A groove-cutting machine carries its cutter on a long rail that is turned by hand to any angle. The rail's hub turns on this axle, which stands out from a lifting slide.

Distances run forward from the slide's rear face:
- The slide is aluminium plate, 7.94 mm thick, with a 31.3 mm hole and six countersunk holes for M6 screws on a 48 mm circle.
- The hub starts at 13.9 mm and is 50 mm long. A ball bearing of 25 mm bore sits flush in each end; the inner rings are 32 mm outside.
- A cap at the front keeps the hub on and must come off for service.
- Rail and cutter bend the axle with up to 320 N m where the rear bearing begins.
- The hub must turn freely without noticeable end play.
- Splashed with water. One per machine, 200 a year.

The bending is worst where the 25 mm journal begins. The axle is hollow there, bored 14 mm from the rear to a depth of 40 mm, which leaves 1,383 mm³: 320 N m gives 231 MPa. S355 carries that with a factor of about 1.5.

It is turned from bar. A 60.3 mm flange, 6 mm thick, lies behind the slide and takes the six M6 screws in tapped holes. The bending loads the worst screw with about 320 / (3 x 0.024) = 4.4 kN. In front of the flange the 31 mm spigot centres the axle in the slide, and its end is the shoulder for the rear bearing. It stays within the 32 mm inner ring, so it can't rub on the seal.

The journal is 0.01 mm under size so that the hub slides on by hand. At 50.15 mm it is 0.15 mm longer than the hub, so the cap tightens on the axle and never on the bearings. An M8 thread in the end holds the cap. Zinc plating covers all but the journal.

CAD program (build123d, mm):

```python
"""Stub axle."""

from build123d import *

X, Y, Z = Vector(1, 0, 0), Vector(0, 1, 0), Vector(0, 0, 1)
SQUARE = 28.575
MAST_TUBE = 38.1
THIN = 1.21
PLATE = 4.76
LEAD = 0.5
PITCH = {3: 0.5, 4: 0.7, 5: 0.8, 6: 1, 8: 1.25, 10: 1.5, 14: 2}
BEARINGS = {"608": (8, 22, 7, 12.5), "6000": (10, 26, 8, 15.1), "6001": (12, 28, 8, 17.1), "6003": (17, 35, 10, 22.8), "6005": (25, 47, 12, 32)}  # bore, outside, width, inner ring
POST_D = 54
MAST_Y = POST_D / 2
SPACER_L = 3.5
FLANGE_T = 6
ROLLER_PLAY = 0.6
SLIDE_ROLLER_W, CARRIAGE_ROLLER_W = (tube + ROLLER_PLAY + 2 * FLANGE_T for tube in (MAST_TUBE, SQUARE))
SLIDE_T = 7.94
SLIDE_Y = MAST_Y - SLIDE_ROLLER_W / 2 - SPACER_L  # rear face
HUB_L = 50
HUB_SCREWS = 6
HUB_FLOAT = 0.15
STUB_FLANGE = 60.325
STUB_FLANGE_T = 6
STUB_PCD = 48
STUB_SPIGOT = 31
STUB_BORE = (14, 40)
HUB_Y = SLIDE_Y - SLIDE_T - THIN - PLATE  # rear face


def at(point, z=Z, x=None):
    """A place: its origin, and where the piece's z and x point."""
    return Location(Plane(point, x_dir=(Y if abs(z.X) > 0.9 else X) if x is None else x, z_dir=z))


def outline(*corners):
    """A polygon; a corner's third number is its radius."""
    with BuildSketch() as shape:
        with BuildLine():
            Polyline(*[corner[:2] for corner in corners], close=True)
        make_face()
        for x, y, *radius in corners:
            if radius:
                fillet(shape.vertices().sort_by_distance((x, y, 0))[0], radius[0])
    return shape.sketch


def steps(sizes, start=0.0, bore=False):
    """Radius and z along a row of (diameter, length), with a lead-in at both ends and, except in a bore, on every shoulder more than 1 high."""
    points, way = [], -1 if bore else 1
    for k, (d, length) in enumerate(sizes):
        before, after = (sizes[j][0] if 0 <= j < len(sizes) else None for j in (k - 1, k + 1))
        lead = way * LEAD * (length > 3 * LEAD)
        for other, z, inward in ((before, start, 1), (after, start + length, -1)):
            stands_out = other is None or (not bore and d - other > 4 * LEAD)
            ends = [(d / 2 - lead, z), (d / 2, z + inward * LEAD)] if stands_out and lead else [(d / 2, z)]
            points += ends[::inward]
        start += length
    return points


def half_section(outside, inside=None, start=0.0):
    """Half section of a turned piece about z, from rows of (diameter, length)."""
    outer = steps(outside, start)
    inner = steps(inside, start, bore=True) if inside else [(0, start), (0, outer[-1][1])]
    return Plane.XZ * outline(*outer, *inner[::-1])


def tapped_hole(d, depth):
    """Cuts a blind thread, with its core hole three pitches deeper, at the current locations."""
    Hole(d / 2, depth)
    Hole(round(d - PITCH[d], 1) / 2, depth + 3 * PITCH[d])


spigot, journal = SLIDE_Y - HUB_Y, HUB_L + HUB_FLOAT
with BuildPart() as axle:
    revolve(half_section([(STUB_FLANGE, STUB_FLANGE_T), (STUB_SPIGOT, spigot), (BEARINGS["6005"][0] - 0.01, journal)], start=-STUB_FLANGE_T), Axis.Z)
    with Locations((0, 0, spigot + journal)):
        tapped_hole(8, 17)
    with Locations(at(-Z * STUB_FLANGE_T, -Z)):
        Hole(STUB_BORE[0] / 2, STUB_BORE[1])
    with PolarLocations(STUB_PCD / 2, HUB_SCREWS):
        Hole(6 / 2)

result = axle.part
```
